- Job: holds a 16 mm pivot pin in an 8 mm steel plate, at the knee and hip of a standing wheelchair. 400 a year.
- Along the pin, from the inner bush's flange: the outer bush's flange faces it at 46 mm. Both flanges are 24 mm across and turn against the part.
- The plate lies from 37 to 45 mm; its hole can be cut to suit, and it can be welded.
- Each end needs about 0.4 mm of play, since the neighbours are weldments.
- Worst load on the pin: 5.0 kN across it, 7 mm beyond the inner end, from the leg support; 4.2 kN at 53 mm, from the seat.
- The pin must still slide in by hand when the frame is finished.

The inner load hangs 44 mm off the plate, so the part is a beam as well as a bearing for the pin. A sleeve 30 mm across with a 16 mm bore has a section modulus of 2,436 mm³. At the plate it sees 5,000 × 44 / 2,436 = 90 MPa, well inside the 355 MPa yield of S355, which also welds readily to the plate.

Its length is 45.2 mm, which leaves 0.4 mm at each flange. The 30 mm end faces support the whole 24 mm flange.

It is turned from bright bar, whose skin serves as the outside. Welding pulls the bore out of round, so it is reamed afterwards. A 0.5 mm chamfer at each end leads the pin in.

CAD program (FreeCAD, mm):

```python
"""Pivot boss. z = 0 is its inner end, 0.4 mm from the inner bush's flange; +z points to the outer bush."""

import FreeCAD as App
import Part
from FreeCAD import Vector

WELD_PLAY = 0.4
FLANGE = 1  # flange of a lined bush, and a thrust washer

PIVOT_D = 16
BOSS_D = 30
BAR_T = 12
SEAT_RAIL_Y = 210
LEG_Y = 150
KNEE_BOSS_Y = LEG_Y + BAR_T + FLANGE + WELD_PLAY
KNEE_BOSS_L = SEAT_RAIL_Y - FLANGE - WELD_PLAY - KNEE_BOSS_Y


def turned(profile):
    """A round piece from its half section (radius, z)."""
    points = [Vector(r, 0, z) for r, z in profile]
    face = Part.Face(Part.makePolygon(points + points[:1]))
    return face.revolve(Vector(0, 0, 0), Vector(0, 0, 1), 360)


inside = PIVOT_D
outside = BOSS_D
length = KNEE_BOSS_L
lead = 0.5

a, b = inside / 2, outside / 2

result = turned([(a + lead, 0), (b, 0), (b, length), (a + lead, length), (a, length - lead), (a, lead)])
Part.show(result)
```
